- Carries a drone's folding antenna mast on its deck.
- Datum: the mast's axis at the deck's top face.
- Deck: 3 mm laminate with four 3.4 mm holes on the diagonals, at 12 mm radius, and a 7 mm hole in the middle.
- Mast: its lowest fitting is round, 14 mm across, with a flat base and an M3 thread in the middle, open downwards. It stands on this piece.
- Load: a hand's knock, 10 N sideways at 140 mm above the deck.
- The deck is cantilevered here, so weight counts.
- 40 a year, used outdoors.

The knock makes 10 N × 140 mm = 1.4 N·m. The four deck holes stand 17 mm apart, so two screws pull with about 41 N each while the opposite edge presses on the deck.

A full disc would do, but material between the screws carries little. I keep an 18 mm hub under the mast and run four arms, 7 mm wide, to the screws. At the mast's edge an arm bends with 41 N × 5 mm, less than 20 MPa in a 3 mm thickness. Aluminium 6061 takes that with plenty to spare. Radii of 2.2 mm join arms and hub.

The mast is held by an M3 screw from below, through a 3.4 mm hole; its head sits in the deck's 7 mm hole. The outer screws' heads clear the mast by about 2 mm. Each arm ends in a slot from 12 to 17 mm radius.

It is a flat outline, milled from plate.

The model, in CadQuery:

```python
"""Mast foot."""

import math

import cadquery as cq

M3_CLEAR = 3.4
MAST_FOOT_R = 12
MAST_FOOT_SLOT = 5
MAST_FOOT_T = 3


def spider(hub_r, reach, width, blend, thickness):
    """A disc with four rounded arms on the diagonals."""
    star = cq.Workplane("XY").circle(hub_r).extrude(thickness)
    for angle in (45, 135):
        star = star.union(
            cq.Workplane("XY").slot2D(2 * reach + width, width, angle).extrude(thickness)
        )
    return (
        star.edges("|Z")
        .filter(
            lambda e: abs(math.hypot(e.Center().x, e.Center().y) - hub_r) < 0.01
            and abs(e.Center().y) > 0.1
        )
        .fillet(blend)
    )


foot = (
    spider(9, MAST_FOOT_R + MAST_FOOT_SLOT, 7, 2.2, MAST_FOOT_T)
    .faces(">Z")
    .workplane(origin=(0, 0, 0))
    .polarArray(MAST_FOOT_R + MAST_FOOT_SLOT / 2, 45, 360, 4)
    .slot2D(MAST_FOOT_SLOT + M3_CLEAR, M3_CLEAR)
    .cutThruAll()
    .faces(">Z")
    .workplane(origin=(0, 0, 0))
    .hole(M3_CLEAR)
)

result = foot
```
